This piece closes the back of an air cylinder and centres the whole tool changer on the robot. Measure depth from the robot's flange face into the changer. Count angles anticlockwise, looking toward the robot.

- Robot: recess Ø80 H7, at least 7 mm deep; ten M10 on R62.5, every 30° except 0 and 180°; a Ø10 dowel at 180°. All of them pass through to the body.
- Changer body, aluminium: recess Ø142, 4 deep, then bore Ø106.5, with a lead at its mouth from Ø107.5 over 0.9 mm.
- Six M4 threads in the body on R62.5, every 60° from 45°, for holding the cover before mounting.
- The piston's back stops at depth 9, landing on a pad of about R22 with up to 5.6 kN.
- A control-air hole, Ø4, enters the bore at depth 10.2.

It must seal 7 bar at 5 to 60 °C and stay light, since it rides on the wrist. Build 1,000 a year.

Centring, sealing and stopping the piston all want round, concentric faces, so I turn the cover from 6061-T6 bar, drill it and anodise it.

The Ø79.98 boss stands 6 mm out and enters the robot's recess. The Ø141.94 rim centres the cover in the body with 0.03 mm a side. The rim is 4 mm thick and lies flush, so the ten M10 clamp it between body and robot. Six countersunk M4 hold it until then.

A plug Ø106.4 fills the bore to depth 9 and carries a 2 mm O-ring in a groove. From groove floor to bore is 1.55 mm, a squeeze of 22%. The groove ends before the air hole.

A dish in the boss saves mass and leaves 6 mm at the centre. Taken as a 6 mm disc carried at R40, the plate formula puts the piston's 5.6 kN at about 130 MPa, about half of the alloy's yield.

CAD program (CadQuery, mm):

```python
"""Rear cover.

z = 0 is the changer's front face, 73 mm from the robot's flange face, and z points away from the robot.
"""

from math import cos, radians, sin
import cadquery as cq

EDGE = 0.5
MASTER_T = 73
BOLT_R, BOLT_ANGLES = 62.5, [a for a in range(0, 360, 30) if a % 180]
BOLT_HOLE = 11
DOWEL_ANGLE = 180
CENTRING_R = 40
BOSS_H = 6
FLANGE_T = 15  # a steel flange in the changer's front, ahead of the cylinder's front wall
REGISTER_PLAY = 0.03  # a side
STROKE = 23
WALL_T = 6
PISTON_T = 20
RUN_PLAY = 0.05
COVER_GROOVE = (51.7, 2.65)
MOUTH_R = 53.25
MOUTH_LEAD_L = 0.9
COVER_R, COVER_FLANGE_T, COVER_DISH_R, COVER_DISH_DEPTH = 71, 4, 36, 9  # its rim centres it, and the mounting screws clamp it
COVER_SCREW_ANGLES = range(45, 360, 60)
COVER_HOLE = 4.5
COVER_CSK = 9.2
COVER_DOWEL_HOLE = 10.2
WALL_Z = -FLANGE_T - WALL_T
COVER_Z, COVER_SEAT_Z = WALL_Z - STROKE - PISTON_T, COVER_FLANGE_T - MASTER_T
COVER_RING_Z = COVER_SEAT_Z + MOUTH_LEAD_L + COVER_GROOVE[1] / 2
BACK = cq.Plane(origin=(0, 0, -MASTER_T), xDir=(1, 0, 0), normal=(0, 0, -1))


def polar(r, angle):
    return r * cos(radians(angle)), r * sin(radians(angle))


def back(r, angles):
    """Points on the back plane, whose y runs the other way."""
    return [polar(r, -a) for a in angles]


def groove(land_r, size, z):
    """Corners of a ring's groove, from its upper side down."""
    root_r, width = size
    return [(land_r, z + width / 2), (root_r, z + width / 2), (root_r, z - width / 2), (land_r, z - width / 2)]


def cover_section():
    r, flange, boss, end = MOUTH_R - RUN_PLAY, COVER_R - REGISTER_PLAY, CENTRING_R - 0.01, -MASTER_T - BOSS_H
    return [(r - EDGE, COVER_Z), (r, COVER_Z - EDGE), *groove(r, COVER_GROOVE, COVER_RING_Z), (r, COVER_SEAT_Z),
            (flange - EDGE, COVER_SEAT_Z), (flange, COVER_SEAT_Z - EDGE), (flange, -MASTER_T), (boss, -MASTER_T), (boss, end + 1), (boss - 1, end),
            (COVER_DISH_R, end), (COVER_DISH_R - COVER_DISH_DEPTH, end + COVER_DISH_DEPTH)]


cover = (
    cq.Workplane("XZ")
    .polyline([(0, COVER_Z), *cover_section(), (0, COVER_DISH_DEPTH - MASTER_T - BOSS_H)])
    .close()
    .revolve(360, (0, 0, 0), (0, 1, 0))
)
cover = cover.copyWorkplane(cq.Workplane(BACK)).pushPoints(back(BOLT_R, BOLT_ANGLES)).hole(BOLT_HOLE)
cover = cover.copyWorkplane(cq.Workplane(BACK)).pushPoints(back(BOLT_R, [DOWEL_ANGLE])).hole(COVER_DOWEL_HOLE)
cover = (
    cover.copyWorkplane(cq.Workplane(BACK))
    .pushPoints(back(BOLT_R, COVER_SCREW_ANGLES))
    .cskHole(COVER_HOLE, COVER_CSK, 90)
)

result = cover
```
